This is the grip by which a wet, soapy hand turns a shower's flow control. It stands out sideways from a round brass hub.

Measured from the hub's axis: the hub's surface is at 16; a spot face Ø6.6 lies at 15.2, with a tapped hole M5 × 0.5 behind it. Plastic teeth begin at 7.0 and must not be touched. The wall plate behind ends 71.7 from the axis, and the grip should stay inside that.

Turning takes up to 1.4 N m, and we allow 25 N at the fingers. Someone will also wrench it against the end stop with 6 N m about the hub's axis, and it must neither bend nor work loose.

It is always in view, among polished metal taps, and gets daily spray. Two per valve: 6,000 a year.

At 25 N, 1.4 N m asks for at least 56 mm of lever. I put the tip at 70 mm, which brings it down to 20 N and stays inside the plate. The grip is Ø11 × 50, with rounded edges.

It is one piece turned from C360 brass, polished and plated. A neck of Ø6.5 fits the Ø6.6 spot face and carries the grip 4 mm clear of the hub. Wrenched with 6 N m, the tip sees 86 N. Over 54.8 mm that bends the neck to 174 MPa, against a yield of about 310.

The M5 × 0.5 stud is 7.7 mm long and ends at 7.5 from the axis, 0.5 mm short of the teeth. A relief of Ø4.3 behind the shoulder lets the thread run out, so that the shoulder pulls up tight. It has to: the stud alone would not stand the bending. High-strength thread lock keeps it so.

The part in OpenSCAD (millimetres):

```openscad
// Lever pin.
//
// Z runs outwards along the pin from the neck's shoulder, which sits on the spot face, 15.2 from the hub's axis.

$fn = 96;

EDGE_R = 0.5;  // on both ends of the grip
GRIP_D = 11;
GRIP_L = 50;
LEVER_R = 70;
PIN_NECK_D = 6.5;
PIN_SEAT_R = 15.2;
STUD_D = 5;
STUD_L = 7.7;
STUD_CHAMFER = 0.4;
RELIEF_D = 4.3;  // between the stud's thread and the shoulder
RELIEF_W = 1.1;

tip = LEVER_R - PIN_SEAT_R;

// Points of an arc about c, from angle a0 to a1.
function arc(c, r, a0, a1, steps = 24) =
    [for (i = [0 : steps])
        let (a = a0 + (a1 - a0) * i / steps)
        c + r * [cos(a), sin(a)]];

stud = [
    [0, -STUD_L],
    [STUD_D / 2 - STUD_CHAMFER, -STUD_L],
    [STUD_D / 2, -STUD_L + STUD_CHAMFER],
    [STUD_D / 2, -RELIEF_W]
];

relief = [
    [RELIEF_D / 2, -RELIEF_W],
    [RELIEF_D / 2, 0]
];

neck = [
    [PIN_NECK_D / 2, 0],
    [PIN_NECK_D / 2, tip - GRIP_L]
];

grip = concat(
    arc([GRIP_D / 2 - EDGE_R, tip - GRIP_L + EDGE_R], EDGE_R, -90, 0),
    arc([GRIP_D / 2 - EDGE_R, tip - EDGE_R], EDGE_R, 0, 90),
    [[0, tip]]
);

rotate_extrude()
    polygon(concat(stud, relief, neck, grip));
```
